The right-hand spring of an attic ladder's counterbalance needs an anchor in the corner of its wooden frame. 1,000 a year.

Measure from the header's inner face, the side board's inner face and the frame's underside. The header is 20 thick, the side 18, both 82 high.

The spring hooks on an M6 eye bolt with a 40 mm shank, 22.5 from the side and 68 up. It pulls almost straight away from the header, with up to 400 N. Two nuts on the shank set the tension over 12 mm of travel, so a spanner must reach the one on the header's side as well. The header has a clearance hole for the shank, but its outer face lies on a joist and nothing may come through.

A hinge leaf covers the header up to 38 above the underside. The folded ladder passes 77 from the side.

If the eye bolt sat on the header itself, its rear nut would be out of reach against the joist. So the bracket bridges the corner and holds the bolt 15 mm in front of the header, with room for a spanner behind.

It is one strip of 3 mm S355, 40 high, from 39 to 79 above the underside, just over the hinge leaf. One end lies along the side board. The strip then turns across the corner, slants back at 45 degrees and ends in a foot on the header, 74 from the side and clear of the ladder. One M6 hole in each end fastens it to both boards, which also ties the corner.

Taken as a beam between the side and the foot's screw, 64 out, it bends with 400 x 22.5 x 41.5 / 64 = 5,840 Nmm. Through the eye bolt's hole that is 116 MPa.

The strip is laser cut, folded at 6 mm inside radius against cracking, and zinc plated.

The part in CadQuery (millimetres):

```python
"""Right corner bracket.

x runs from the header's outer face, 20 behind its inner face, y up from the frame's underside
and z from the side board's inner face toward the ladder.
"""

import math

import cadquery as cq

RIGHT = 1
BOARD = 20
THIN_BOARD = 18
SHEET, PLAY = 3, 0.5                                 # plates and brackets; end play of a pivot
BEND_R = 2 * SHEET                                   # inside the folds of brackets and lugs: S355 may crack in a tighter one
HOLE_M6 = 6.6
FRAME_W = 560
INSIDE = FRAME_W / 2 - THIN_BOARD
CORNER_R = 6
LINK_T = 6
CRANK_Y = 243
CORNER_L, CORNER_W, CORNER_H, CORNER_Z, CORNER_BOLT = 48, 74, 40, 59, (56, 49)
BRIDGE_X, BRIDGE_W, FOOT_Y = BOARD + 15, 36, INSIDE - 64                 # the corner bracket stands off the header, so that a spanner reaches the nut behind it
EYE_Y, EYE_Z = CRANK_Y - PLAY - LINK_T / 2, 68

side = RIGHT
middle = side * CORNER_Z

# The sharp corners of the folds, in x and z; two of the folds are of 45 degrees
mitre = SHEET / 2 * math.tan(math.radians(22.5))
foot_z = BRIDGE_W + BRIDGE_X - BOARD
inner = [(BRIDGE_X + SHEET, SHEET), (BRIDGE_X, BRIDGE_W - mitre), (BOARD + SHEET, foot_z + mitre)]
outer = [(BRIDGE_X, 0), (BRIDGE_X + SHEET, BRIDGE_W + mitre), (BOARD, foot_z - mitre)]

outline = [
    (BOARD + CORNER_L, 0),
    outer[0],
    inner[1],
    outer[2],
    (BOARD, CORNER_W),
    (BOARD + SHEET, CORNER_W),
    inner[2],
    outer[1],
    inner[0],
    (BOARD + CORNER_L, SHEET),
]
part = (
    cq.Workplane("XZ", origin=(0, middle, 0))
    .polyline(outline)
    .close()
    .extrude(CORNER_H / 2, both=True)
)

for corners, radius in ((inner, BEND_R), (outer, BEND_R + SHEET)):
    for x, z in corners:
        part = (
            part.edges("|Y")
            .edges(cq.selectors.NearestToPointSelector((x, middle, z)))
            .fillet(radius)
        )

part = part.edges("(|Z and >X) or (|X and >Z)").fillet(CORNER_R)

bolt_hole = (
    cq.Workplane("XY")
    .center(CORNER_BOLT[0], side * CORNER_BOLT[1])
    .circle(HOLE_M6 / 2)
    .extrude(SHEET)
)
holes = [(side * EYE_Z, INSIDE - EYE_Y), (side * CORNER_Z, INSIDE - FOOT_Y)]
upright_holes = (
    cq.Workplane("YZ")
    .pushPoints(holes)
    .circle(HOLE_M6 / 2)
    .extrude(BRIDGE_X + SHEET)
)

result = part.cut(bolt_hole).cut(upright_holes)
```
